- Drives a rubber track with steel cross bars on an outdoor vehicle, in mud and grit.
- Datum: the track's centre plane, positive outward from the vehicle.
- Track: bars 72 mm apart, 36 mm long in the running direction and 24 mm high, with round ends. Round the sprocket their centres lie on radius 135, twelve to the turn. They are reached through a channel 26 mm wide whose roof is at radius 145.
- Shaft: 30 mm, from a shoulder at −13 to its end at 55, with an 8 × 7 × 63 key that stands 3 mm proud. An end washer must press on the sprocket, not on the shaft.
- A bearing ends at −17.5. A cover lies at 83, and bolt and washer need 13 mm.
- Torque: 280 N m peak, both ways.
- 300 a year.

Strength hardly matters at the teeth. At peak the track pulls about 2 kN, and a tooth is some 36 mm thick at its root. Grit between tooth and bar is the real enemy, so I choose 42CrMo4 and harden the teeth by induction.

Sand casting gives the tooth form, four spokes and the hub in one piece, with 2° of draft from the middle plane. The teeth stay as cast. The bars rest on the floors of the gaps. The flanks clear them by 0.8 mm and open at 28° a side, so that bars roll in and mud gets out.

The toothed rim is 22 mm thick, which leaves 2 mm each side in the channel. The 285 mm tip circle stays 2.5 mm below the channel's roof.

The hub runs from −13 to 57, and its outer end is turned to 58 mm. It stands 2 mm past the shaft's end, so the washer clamps it. The 30 mm bore is ground after hardening, and its keyway is broached.

CAD program (FreeCAD, mm):

```python
"""Sprocket."""

import FreeCAD as App
import Part
from FreeCAD import Vector
from math import asin, atan2, cos, degrees, hypot, radians, sin, tan

SIDES = (1, -1)  # outer face, inner face
teeth = 12
bar_l = 36
bar_h = 24
bar_r = 135
cast_fillet = 4
tip_d, sprocket_t = 285, 22
flank_angle, rim_r, spoke_w, spoke_t, sprocket_draft = 28, 100, 30, 16, 2
hub_d, hub_l, hub_back, hub_edge = 58, 70, 13, 0.5
shaft_ds = (28, 35, 30)
key_w = 8
hub_key_depth = 3.3

origin, z_axis = Vector(0, 0, 0), Vector(0, 0, 1)


def polar(r, angle):
    return Vector(r * cos(radians(angle)), r * sin(radians(angle)), 0)


def arc(centre, r, start, end):
    """Arc from one angle to the other, in degrees."""
    return Part.Arc(*[centre + polar(r, a) for a in (start, (start + end) / 2, end)])


def line(before, after):
    """Line from the end of one arc to the start of the next."""
    return Part.LineSegment(before.EndPoint, after.StartPoint)


def wire(curves):
    return Part.Wire([c.toShape() for c in curves])


def drafted(profile, height, offset):
    """Loft from the profile at z = 0 to its offset at the height, mirrored about XY."""
    top = profile(offset)
    top.translate(Vector(0, 0, height))
    side = Part.makeLoft([profile(0), top], True, True)
    return side.fuse(side.mirror(origin, z_axis))


def turned(points):
    """Solid of revolution about Z from (radius, z) points."""
    corners = [Vector(r, 0, z) for r, z in points]
    return Part.Face(Part.makePolygon(corners + corners[:1])).revolve(origin, z_axis, 360)


def sprocket_outline(offset):
    """Rim and teeth for the bars of a 180 x 72 rubber track."""
    root, flare = bar_r - bar_h / 2, tan(radians(flank_angle))
    half = lambda r: (bar_l - bar_h) / 2 + (bar_h / 2 + 0.8) / cos(radians(flank_angle)) + (r - bar_r) * flare
    root_fillet, tip_fillet = 10, 6
    # centres of the fillets, as radius and angle from the middle of the gap
    x, y = root + root_fillet, half(root + root_fillet) - root_fillet / cos(radians(flank_angle))
    root_r, root_a = hypot(x, y), degrees(atan2(y, x))
    tip_r = tip_d / 2 - tip_fillet
    tip_a = flank_angle + degrees(asin((half(0) * cos(radians(flank_angle)) + tip_fillet) / tip_r))
    normal = 90 + flank_angle
    pitch = 360 / teeth
    curves = []
    for i in range(teeth):
        t = i * pitch
        a = arc(polar(tip_r, t - tip_a), tip_fillet + offset, t - tip_a, t + 180 - normal)
        b = arc(polar(root_r, t - root_a), root_fillet - offset, t - normal, t - 180)
        c = arc(polar(root_r, t + root_a), root_fillet - offset, t + 180, t + normal)
        d = arc(polar(tip_r, t + tip_a), tip_fillet + offset, t + normal - 180, t + tip_a)
        tip = arc(origin, tip_d / 2 + offset, t + tip_a, t + pitch - tip_a)
        curves += [a, line(a, b), b, line(b, c), c, line(c, d), d, tip]
    return wire(curves)


def sprocket_window(t, offset):
    """The window between the spokes at t and t + 90 degrees."""
    r, inner = 10, hub_d / 2 + 12
    rim_c, hub_c = rim_r - r, inner + r
    rim_a = degrees(asin((spoke_w / 2 + r) / rim_c))
    hub_a = degrees(asin((spoke_w / 2 + r) / hub_c))
    a = arc(polar(rim_c, t + rim_a), r + offset, t - 90, t + rim_a)
    rim = arc(origin, rim_r + offset, t + rim_a, t + 90 - rim_a)
    b = arc(polar(rim_c, t + 90 - rim_a), r + offset, t + 90 - rim_a, t + 180)
    c = arc(polar(hub_c, t + 90 - hub_a), r + offset, t + 180, t + 270 - hub_a)
    hub = arc(origin, inner - offset, t + 90 - hub_a, t + hub_a)
    d = arc(polar(hub_c, t + hub_a), r + offset, t + 180 + hub_a, t + 270)
    return wire([a, rim, b, line(b, c), c, hub, d, line(d, a)])


def sprocket_casting(hub_stock=0):
    """The sprocket before it is bored; hub_stock is left on the hub's faces and its turned end."""
    hub, top, back, web, face = hub_d / 2, hub_l - hub_back + hub_stock, -hub_back - hub_stock, spoke_t / 2, sprocket_t / 2
    draft = tan(radians(sprocket_draft))

    openings = [drafted(lambda offset: sprocket_window(t, offset), face + 1, (face + 1) * draft) for t in (0, 90, 180, 270)]

    part = drafted(sprocket_outline, face, -face * draft)
    for s in SIDES:
        part = part.cut(turned([(0, s * web), (rim_r + 1, s * web), (rim_r + 5, s * (face + 1)), (0, s * (face + 1))]))

    neck = [(hub + hub_stock, top)] if hub_stock else [(hub, face + 4), (hub, top - 1), (hub - 1, top)]
    boss = turned([(0, back), (hub + 3 - hub_stock / 4, back), (hub + 4.5, -web), (hub + 14, -web), (hub + 14, web), (hub + 5, web), (hub + 4, face + 4), *neck, (0, top)])
    boss = boss.makeFillet(cast_fillet, [e for e in boss.Edges if abs(abs(e.CenterOfMass.z) - web) < 0.01 and e.BoundBox.XMax < hub + 10])

    part = part.fuse(boss).removeSplitter()
    for opening in openings:
        part = part.cut(opening)
    return part


casting, bore = sprocket_casting(), shaft_ds[2] / 2
back_face = Vector(0, 0, -hub_back)
part = casting.cut(Part.makeCylinder(bore, hub_l, back_face))
part = part.cut(Part.makeCone(bore + hub_edge, bore, hub_edge, back_face))
part = part.cut(Part.makeBox(bore + hub_key_depth, key_w, hub_l, Vector(0, -key_w / 2, -hub_back)))

result = part.removeSplitter()
Part.show(result)
```
